Where a motor's coil turns round the end of its steel tooth, something must insulate it, guide the wire and keep the turns from sliding off. That is this part: one on each end of twelve teeth, 120,000 a year.

Datum is the core's end face, with radii from the motor's axis. The tooth is 4 mm wide between radii 16.4 and 23.6. A 1.1 mm hole, open to the face, lies on its middle line at radius 24.8. Film 0.2 mm thick lines the tooth's flanks and stands 2.5 mm above the face; it needs support there. The winding builds up to 1.8 mm thick at the inner end and 3.6 mm at the outer.

The rotor turns at radius 15.1. The housing begins at 27 round the core, but just above the end face it comes in to 25.75, and it narrows to 25.6 at 7 mm up. Neighbouring teeth are 30° apart. The wire is 0.53 mm copper, wound tight. The winding runs at 125 °C and is varnished. Our tools open along one line, without slides.

Heat and thin walls point to PPS with 40% glass, injection-moulded. The part lifts straight off the core's end face, so the mould parts at the underside and needs no slides.

A saddle as wide as the tooth carries the end turns. Its sides rise straight for 2.5 mm, to back the film, and then round over at 0.9 mm, so the wire isn't bent sharply. The saddle is hollow from below, with walls of about 1 mm, to avoid a thick lump that would sink.

Two cheeks, 0.9 mm thick, hold the turns. The saddle is 3.4 mm high, so the winding reaches 5.2 mm at the inner end and 7.0 mm at the outer; the cheeks are 5.6 and 7.2 mm high. The inner cheek ends at radius 15.5, clear of the rotor.

A low foot reaches out to radius 25.4, 0.35 mm short of the housing. The 1 mm peg under it drops into the core's hole and locates the part until the coil ties it down.

The model, in FreeCAD:

```python
"""Tooth insulator. A hollow saddle for the end turns, which the liners overlap, between two cheeks. x is the tooth's middle line, from the motor's axis."""

import math

import FreeCAD as App
import Part
from FreeCAD import Vector

TOOTH_W = 4
SHOE_AT = 16.4
SLOT_FLOOR = 23.6
PEG_AT = 24.8
PEG_D = 1
PEG_L = 1.5
LINER_OVERHANG = 2.5
SADDLE_R, SADDLE_WALL, CHEEK_T, CHEEK_SIZES = 0.9, 1, 0.9, ((7.8, 5.6), (11.4, 7.2))  # width and height of the inner and the outer cheek
SADDLE_H, FOOT_TO, FOOT_W = LINER_OVERHANG + SADDLE_R, 25.4, 2.4


def rounded_rectangle(middle, length, width, radius, z=0):
    arcs = []
    for sx, sy, start in ((1, 1, 0), (-1, 1, 90), (-1, -1, 180), (1, -1, 270)):
        centre = Vector(middle + sx * (length / 2 - radius), sy * (width / 2 - radius), z)
        arcs.append(Part.makeCircle(radius, centre, Vector(0, 0, 1), start, start + 90))
    edges = []
    for arc, following in zip(arcs, arcs[1:] + arcs[:1]):
        edges += [arc, Part.makeLine(arc.Vertexes[-1].Point, following.Vertexes[0].Point)]
    return Part.Wire(edges)


def tapered_block(middle, length, width, radius, height, taper):
    inset = height * math.tan(math.radians(taper))
    bottom = rounded_rectangle(middle, length, width, radius)
    top = rounded_rectangle(middle, length - 2 * inset, width - 2 * inset, radius - inset, height)
    return Part.makeLoft([bottom, top], True, True)


def saddle_core():
    height = SADDLE_H - SADDLE_WALL
    core = tapered_block((SHOE_AT + SLOT_FLOOR) / 2, SLOT_FLOOR - SHOE_AT, TOOTH_W - 2 * SADDLE_WALL, 0.4, height, 2)
    top_edges = [e for e in core.Edges if e.CenterOfMass.z > height - 0.01]
    return core.makeFillet(SADDLE_WALL / 4, top_edges)


saddle = Part.makeBox(SLOT_FLOOR - SHOE_AT + CHEEK_T, TOOTH_W, SADDLE_H, Vector(SHOE_AT - CHEEK_T / 2, -TOOTH_W / 2, 0))
saddle = saddle.makeFillet(SADDLE_R, [
    e for e in saddle.Edges
    if e.CenterOfMass.z > SADDLE_H - 0.01 and abs(e.CenterOfMass.y) > TOOTH_W / 2 - 0.01
])

cheeks = [
    tapered_block(middle, CHEEK_T, width, 0.3, height, 0.5)
    for middle, (width, height) in zip((SHOE_AT - CHEEK_T / 2, SLOT_FLOOR + CHEEK_T / 2), CHEEK_SIZES)
]

foot_l = FOOT_TO - SLOT_FLOOR - CHEEK_T / 3
foot = Part.Face(rounded_rectangle(FOOT_TO - foot_l / 2, foot_l, FOOT_W, 0.3)).extrude(Vector(0, 0, SADDLE_WALL))

peg_tip_r = PEG_D / 2 - PEG_L * math.tan(math.radians(2))
peg = Part.makeCone(PEG_D / 2, peg_tip_r, PEG_L, Vector(PEG_AT, 0, 0), Vector(0, 0, -1))

cap = saddle.multiFuse(cheeks + [foot, peg]).removeSplitter()
result = cap.cut(saddle_core()).removeSplitter()
Part.show(result)
```
